This is the left front fin of a toy shark that swims in the bath. It doesn't move; it steadies the shark and gives it its look. Its tip must fold under a finger.

Datum: a point on its flat seat on the hull's flank, about midway along it but below the middle of its thickness, X aft along the root, Z out from the seat, Y toward the fin's upper side. The seat takes a root up to 10.5 x 3.5 mm, from Y -1.2 to 2.3. The seat faces outward and about 29° downward, but the hull's mould opens straight sideways, so any hole in the seat must run in that sideways direction, about 30° off the seat's normal toward -Y. Such a hole may be 6.5 x 3 mm and 3 mm deep, and must stay blind to keep water out. The packaging allows 15 mm outward from the seat.

A child may pull on the fin with 70 N. The hull is ABS. Make 500,000 a year.

The fin must bend at the tip yet stay on under 70 N, so it is one injection moulding in TPU, cemented into the hull by a deep tenon.

The tenon is 5.6 x 2.2 mm at the root, 5.3 x 2 mm at its end and 2.6 mm deep. It leans 1.5 mm over that depth, which is the 30° that lets it slide into a hole drawn straight sideways. Its root carries 70 / 12.2 mm² = 5.7 MPa, and the cement on its sides 70 / 42 mm² = 1.7 MPa. The bond of TPU to ABS needs a pull test.

The root is 10.3 mm long and 3.45 mm thick. The blade reaches 13.35 mm out, sweeps back to X 6.9 and thins to about 1 mm near the tip, so it is stiff at the hull and soft at the end. The upper side is twice as full as the underside.

The model, in build123d:

```python
"""Left pectoral fin."""

import math
from bisect import bisect
from itertools import accumulate
from build123d import *

DRAFT = 1
PECTORAL = [  # along the root, and out from it
    (-5.3, 0, 5, 0, 2.3, 0.4, 2, 1.9),
    (-5.2, 2.2, 4.9, 2.2, 2.05, 0.38, 2, 1.9),
    (-5, 4.4, 3.9, 4.5, 1.7, 0.37, 2, 1.9),
    (-4.4, 7.2, 3.3, 7.2, 1.35, 0.38, 2, 2),
    (-3, 10, 3.5, 9.3, 1.05, 0.4, 2, 2.1),
    (-0.4, 11.9, 4.2, 10.9, 0.85, 0.42, 2.1, 2.2),
    (2.8, 12.9, 5.2, 11.8, 0.75, 0.5, 2.2, 2.2),
    (5.7, 13.35, 6.1, 12.3, 0.68, 0.5, 2.2, 2.2),
    (6.85, 13),
]
FIN_UNDERSIDE = 0.5  # thickness of a side fin's underside, against its top
PECTORAL_TENON = ((5.6, 2.2, (-0.4, 0.5)), (5.3, 2, (-0.2, -1)), 2.6)


def faired(rows, step):
    """Rows at close steps on a fair curve through the given ones; step(row) is the spacing there."""
    spans = [math.dist(a[:5], b[:5]) for a, b in zip(rows, rows[1:])]
    rates = [[(v - u) / h for u, v in zip(a, b)] for a, b, h in zip(rows, rows[1:], spans)]
    inner = [[(p * k + q * h) / (h + k) for p, q in zip(a, b)] for a, b, h, k in zip(rates, rates[1:], spans, spans[1:])]
    slopes = [[2 * p - q for p, q in zip(rates[0], inner[0])], *inner, [2 * p - q for p, q in zip(rates[-1], inner[-1])]]
    marks = [0, *accumulate(spans)]

    def row_at(s):
        k = min(bisect(marks, s), len(spans)) - 1
        t, h = (s - marks[k]) / spans[k], spans[k]
        return [(1 + 2 * t) * (1 - t) ** 2 * a + t * (1 - t) ** 2 * h * p + t * t * (3 - 2 * t) * b + t * t * (t - 1) * h * q
                for a, b, p, q in zip(rows[k], rows[k + 1], slopes[k], slopes[k + 1])]

    stations = [0]
    while stations[-1] < marks[-1]:
        stations.append(stations[-1] + step(row_at(stations[-1])))
    return [row_at(s * marks[-1] / stations[-1]) for s in stations]


def half_section(row, count, crowd):
    """Points round the left half of a row, leaning in from the middle plane by the draft; crowd gathers them at its ends."""
    xa, za, xb, zb, half, widest, full_a, full_b = row
    chord, fine = math.hypot(xb - xa, zb - za), []
    for k in range(201):
        turn = math.pi * k / 200
        full, reach = (full_a, -widest) if k < 100 else (full_b, 1 - widest)
        out = math.sin(turn) ** (2 / full) if 0 < k < 200 else 0
        lean = math.tan(math.radians(1.5 * DRAFT)) * half / chord / abs(reach)
        along = widest + reach * (1 - lean * out) * abs(math.cos(turn)) ** (2 / full)
        fine.append(Vector(xa + (xb - xa) * along, -half * out, za + (zb - za) * along))
    run, points = [0, *accumulate((b - a).length for a, b in zip(fine, fine[1:]))], []
    for k in range(count):
        s = run[-1] * (k / count - crowd * math.sin(math.tau * k / count) / math.tau)
        i = bisect(run, s) - 1
        points.append(fine[i] + (fine[i + 1] - fine[i]) * ((s - run[i]) / (run[i + 1] - run[i])))
    return points + fine[-1:]


def rise(stroke, x, z):
    """How far a stroke raises the surface at x, z."""
    nearest = None
    for a, b in zip(stroke, stroke[1:]):
        dx, dz = b[0] - a[0], b[1] - a[1]
        t = min(max(((x - a[0]) * dx + (z - a[1]) * dz) / (dx * dx + dz * dz), 0), 1)
        far = math.hypot(x - a[0] - t * dx, z - a[1] - t * dz)
        if not nearest or far < nearest[0]:
            nearest = far, a, b, t, ((z - a[1]) * dx - (x - a[0]) * dz) / math.hypot(dx, dz)
    far, a, b, t, aside = nearest
    height, left, right = (u + (v - u) * t for u, v in zip(a[2:], b[2:]))
    return height * math.exp(-(aside / (left if aside > 0 else right)) ** 2 - (far * far - aside * aside) / (left * right))


def embossed(sections, relief, fade=0):
    """The sections with the strokes raised along the surface's normal; with fade they die out toward a thin edge."""
    strokes, out = [faired(s, lambda row: 0.5) for s in relief], []
    bounds = [[f(p[k] + 2.5 * way * max(p[3:]) for p in s) for k in (0, 1) for f, way in ((min, -1), (max, 1))] for s in strokes]
    for before, points, after in zip(sections, sections[1:], sections[2:]):
        out.append([])
        for j, p in enumerate(points):
            x, z = p.X, p.Z
            height = sum(rise(s, x, z) for s, (x0, x1, z0, z1) in zip(strokes, bounds) if x0 < x < x1 and z0 < z < z1)
            across = points[j + 1] - points[j - 1] if 0 < j < len(points) - 1 else Vector(0, 1 if j else -1, 0)
            normal = across.cross(after[j] - before[j]).normalized()
            out[-1].append(p + normal * (height * abs(normal.Y) ** fade))
    return [sections[0], *out, sections[-1]]


def round_tip(tip, row):
    """Rows that close a row to a round tip, from the tip inward."""
    middle = [(row[k] + row[k + 2]) / 2 for k in (0, 1)] * 2
    return [(*[t + (m - t) * f * f + (v - m) * f for t, m, v in zip(tip * 2, middle, row)], row[4] * f, *row[5:]) for f in (0.1, 0.35, 0.65)]


def sculpt(rows, step, count, relief=(), other_side=0, crowd=0.4, fade=0):
    """A solid lofted through the rows. other_side is the thickness on +Y against that on -Y; 0 leaves a flat parting face."""
    if len(rows[0]) == 2:
        rows = round_tip(*rows[:2]) + rows[1:]
    if len(rows[-1]) == 2:
        rows = rows[:-1] + round_tip(rows[-1], rows[-2])[::-1]
    rows = faired(rows, lambda row: min(step(row) if callable(step) else step, 0.05 + math.dist(row[:2], row[2:4]) / 6))
    sections = [half_section(row, count, crowd) for row in rows]
    if relief:
        sections = embossed(sections, relief, fade)
    knots = [0] * 3 + list(range(count - 1)) + [count - 2] * 3
    curves = [Edge.make_bspline(points, knots, 3) for points in sections]
    left, ends = Shell.make_loft([Wire(c) for c in curves]).face(), [curves[0], curves[-1]]
    if other_side:
        squash = Matrix([[1, 0, 0, 0], [0, -other_side, 0, 0], [0, 0, 1, 0]])
        right, shut = left.transform_geometry(squash), [e.transform_geometry(squash) for e in ends]
    else:
        shut = [Edge.make_line(e @ 0, e @ 1) for e in ends]
        right = Face(Wire([e for e in left.edges() if abs((e @ 0.5).Y) < 1e-4] + shut))
    return Solid(Shell([left, right, *[Face(Wire(pair)) for pair in zip(ends, shut)]])).fix()


def tenon(sizes, margin=0):
    """A side fin's tenon, grown by a margin."""
    (length, height, root), (tip_length, tip_height, tip), depth = sizes
    end = Vector(tip) + (Vector(tip) - Vector(root)) * (margin / depth)
    with BuildPart() as wedge:
        for size, middle, z in (((length, height), root, 0), ((tip_length, tip_height), end, -depth - margin)):
            with BuildSketch(Plane.XY.offset(z)):
                with Locations(middle):
                    RectangleRounded(size[0] + 2 * margin, size[1] + 2 * margin, 0.3 + margin)
        loft()
    return wedge.part


def fin_form(rows):
    """A side fin on its root, with its fuller side toward +Y."""
    return sculpt([(*row[:4], row[4] * FIN_UNDERSIDE, *row[5:]) for row in rows[:-1]] + rows[-1:], 0.4, 20, other_side=1 / FIN_UNDERSIDE, crowd=0.7)


rows = PECTORAL
sizes = PECTORAL_TENON
right = False

with BuildPart() as fin:
    add([fin_form(rows), tenon(sizes)])
    if right:
        mirror(about=Plane.XZ, mode=Mode.REPLACE)

result = fin.part
```
